This part holds the swivel bearings of a heavy caster. Heights are from its lower face.
- Lower taper bearing 30216 (140 outside): its cup pushes up against a stop at 42.
- Upper bearing 30214 (125 outside): its cup rests down on a stop at 127.
- A 110 x 140 x 12 seal closes the bottom.
- At 187 a mounting plate with a 140 mm opening lies on top.
- The kingpin's locknut, 92 across, has its set screw at 161. A fitter must reach nut and screw from one side with the caster assembled.
- Grease has to get in between the bearings.

The wheels push up with 44 kN, 110 off the swivel axis, and can drag 26 kN sideways at the floor, 415 below the lower face. Dusty workshop; 120 a year.

Both cups need stiff, coaxial seats, so I turn the housing from thick S355 tube, which also welds well to the plate. With 219 outside, 39.5 mm of wall stands round the lower cup. At the top the sideways drag gives 26 x 0.602 = 16 kN m, only about 17 MPa.

The lower seat is ground to 139.97, 0.03 tight, and is long enough to take the seal below the bearing. Its cup bears on a shoulder from 140 in to 127, where 44 kN makes about 24 MPa once the cup's 2 mm chamfer is taken off. The 127 bore runs on for 6 mm to clear the roller cage, then narrows to 114. The upper seat is 124.97; above it the bore opens to 126, so the cup drops in freely until it reaches its seat.

An M12 port at 161 faces the locknut's set screw: a pin through it holds the nut, then a key locks the screw. A flat spot seats its plug. The grease nipple at 85 opens between the bearings.

CAD program (CadQuery, mm):

```python
"""Swivel housing."""

import cadquery as cq

BEAM_Z = 655
MOUNT_T, FACING = 25, 2  # the mounting plate's thickness, and what is faced off it after welding
PAD_T = 30
FACED_T = MOUNT_T - FACING
COLUMN_TOP = BEAM_Z - PAD_T - FACED_T
EDGE = 1  # lead-in chamfer
RING_GRIP = 0.03
NUT_SCREW_Z = 8
NIPPLE_D, NIPPLE_SEAT, NIPPLE_SUNK, NIPPLE_DEEP, GREASE_WAY = 8, 16, 2, 12, 7  # DIN 71412, M8 x 1
COLUMN_D = 219
LOWER_BEARING, UPPER_BEARING = (80, 140, 28.25, 26, 22), (70, 125, 26.25, 24, 21)  # 30216 and 30214: d, D, T, B, C
LOWER_SEAT, UPPER_SEAT = (d - RING_GRIP for d in (LOWER_BEARING[1], UPPER_BEARING[1]))
SWIVEL_Z, LOWER_CUP, UPPER_CUP, SWIVEL_BORE, CUP_SHOULDER = 415, 42, 127, 114, 127
SWIVEL_H = COLUMN_TOP - SWIVEL_Z
SWIVEL_NIPPLE = 85
SWIVEL_NUT_Z = SWIVEL_Z + UPPER_CUP + UPPER_BEARING[2]
CAGE_ROOM = 6
PORT_Z, PORT_SEAT, PORT_TAP = SWIVEL_NUT_Z + NUT_SCREW_Z - SWIVEL_Z, 22, 22


def half_section(*points):
    """A sketch to revolve about z, from (diameter, z) corners."""
    return cq.Workplane("XZ").polyline([(d / 2, z) for d, z in points]).close()


def swivel_bores():
    """(diameter, z) of the lower and of the upper bore, each from its mouth inward; the upper one is relieved above its cup."""
    mouth, cup_top = UPPER_BEARING[1] + EDGE, UPPER_CUP + UPPER_BEARING[3]
    return ([(LOWER_SEAT + 2 * EDGE, 0), (LOWER_SEAT, EDGE), (LOWER_SEAT, LOWER_CUP), (CUP_SHOULDER, LOWER_CUP), (CUP_SHOULDER, LOWER_CUP + CAGE_ROOM), (SWIVEL_BORE, LOWER_CUP + CAGE_ROOM)],
            [(mouth + 2 * EDGE, SWIVEL_H), (mouth, SWIVEL_H - EDGE), (mouth, cup_top + 2 * EDGE), (UPPER_SEAT, cup_top), (UPPER_SEAT, UPPER_CUP)])


def make_swivel_housing():
    lower, upper = swivel_bores()
    housing = (
        half_section((COLUMN_D, 0), (COLUMN_D, SWIVEL_H), *upper, (SWIVEL_BORE, UPPER_CUP), *lower[::-1])
        .revolve(360, (0, 0, 0), (0, 1, 0))
        .edges(cq.selectors.RadiusNthSelector(-1))
        .chamfer(EDGE)
    )
    port, nipple = [(0, PORT_Z)], [(0, SWIVEL_NIPPLE)]
    return (
        housing.copyWorkplane(cq.Workplane("YZ", origin=(COLUMN_D / 2, 0, 0)))
        .pushPoints(port).hole(PORT_SEAT, NIPPLE_SUNK)
        .pushPoints(port).hole(12, PORT_TAP)
        .pushPoints(port).hole(10.2, (COLUMN_D - SWIVEL_BORE) / 2)
        .pushPoints(nipple).hole(NIPPLE_SEAT, NIPPLE_SUNK)
        .pushPoints(nipple).hole(NIPPLE_D, NIPPLE_DEEP)
        .pushPoints(nipple).hole(GREASE_WAY, (COLUMN_D - SWIVEL_BORE) / 2 + 1)
    )


result = make_swivel_housing()
```
